Under the two loading openings of a plate reader, 88.3 x 130.5 mm each and centred 57 mm either side of the middle, a sliding door must keep room light out, catch drips and bear a hand's 100 N over one opening; 200 are needed a year. From the openings' centre and the ceiling, it slides 139 mm to the rear in two guides, whose channels are 212.6 mm apart outside, 456 mm long and 4.3 mm deep with 5 mm ledges, and its front enters a sill at y −73. A baffle 1.2 mm thick, 212 x 146 mm, is glued to the ceiling round the openings; an 18-tooth module 1 pinion turns at x −86, y 230, an inductive sensor with 0.8 mm range looks down at x 101.5, y 236 to tell when the door is shut, and loaded plates pass 6.6 mm below the ceiling.

Light must find no straight way past the door. The door is 212 mm wide and 2.8 mm thick under the baffle, which leaves 0.3 mm between them. Behind the baffle a lip rises to 4 mm, so light there has to turn a corner.

I mill it from 4 mm 6061 plate. Black anodising protects the sliding edges and the rack.

With 139 mm of travel the front edge ends 0.75 mm behind the openings. The rack is cut into a long tail on the left. A second tail on the right carries a raised target, which stops 0.3 mm under the sensor.

A pan 1 mm deep under each opening holds 88.3 x 130.5 x 1 mm = 11.5 ml. A hand's 100 N bends its 1.8 mm floor with 100 x 49 x 163 / 212 = 3,770 N mm, and over 130 x 1.8² / 6 = 70 mm³ that is 54 MPa, a fifth of yield.

The part in FreeCAD (millimetres):

```python
"""Door, shut. x and y run from the openings' centre, z up from the door's underside, 4.3 below the ceiling.

NEST_Y, PINION_Y and DOOR_SENSOR are in the whole reader's coordinates, whose y 0 lies 144 behind the openings' centre.
"""

import math
import FreeCAD as App
import Part
from FreeCAD import Vector


def span(size, middle=0):
    return middle - size / 2, middle + size / 2


NEST = (86.3, 128.5)
NEST_X = 57
NEST_Y = -144
CEILING = 117
UNDER_LEAD_IN = 1
DOOR = (212, 146)
DOOR_T = 4
DOOR_TAIL = 244
DOOR_LIP = 4
DOOR_PAN = 1
BAFFLE_T = 1.2
DOOR_GAP = 0.3
PINION_TEETH = 18
PINION_X = -86
PINION_Y = 86
BACKLASH = 0.15
RACK_X, RACK_GAPS = PINION_X - PINION_TEETH / 2, [PINION_Y - NEST_Y + k * math.pi for k in range(-46, 3)]
DOOR_SENSOR = Vector(101.5, 92, CEILING)


def block(x, y, z, radius=0):
    """A box between pairs of coordinates, with its upright edges rounded."""
    box = Part.makeBox(*(abs(b - a) for a, b in (x, y, z)), Vector(min(x), min(y), min(z)))
    if radius:
        box = box.makeFillet(radius, [e for e in box.Edges if e.BoundBox.ZLength > 0.1])
    return box


def ports(z, radius=2.5):
    width, length = (side + 2 * UNDER_LEAD_IN for side in NEST)
    return [block(span(width, x), span(length), z, radius) for x in (-NEST_X, NEST_X)]


def half(x):
    return math.pi / 4 + BACKLASH / 2 + x * math.tan(math.radians(20))


teeth = True

top, rear = DOOR_T - BAFFLE_T, DOOR[1] / 2
lane, target = span(9, DOOR_SENSOR.x), span(10, DOOR_SENSOR.y - NEST_Y + 2)

door = block(span(DOOR[0]), (-rear, rear + DOOR_LIP), (0, top), 2.5)
for piece in (
    block(span(DOOR[0]), (rear + 2 * DOOR_GAP, rear + DOOR_LIP), (0, DOOR_T)),
    block((-DOOR[0] / 2, RACK_X + 1), (0, DOOR_TAIL), (0, top), 2.5),
    block(lane, (0, target[1]), (0, top), 2.5),  # a second tail, which lies on the right guide
    block(lane, target, (0, DOOR_T), 2.5),  # the sensor's target
):
    door = door.fuse(piece).removeSplitter()

door = door.cut(ports((top - DOOR_PAN, top), 6))  # drip pans

if teeth:
    corners = [(-1.25, -half(-1.25)), (1, -half(1)), (1, half(1)), (-1.25, half(-1.25))]
    outline = Part.makePolygon([Vector(x, y, 0) for x, y in corners + corners[:1]])
    gap = Part.Face(outline).extrude(Vector(0, 0, DOOR_T))
    door = door.cut([gap.translated(Vector(RACK_X, y, 0)) for y in RACK_GAPS])

result = door.removeSplitter()
Part.show(result)
```
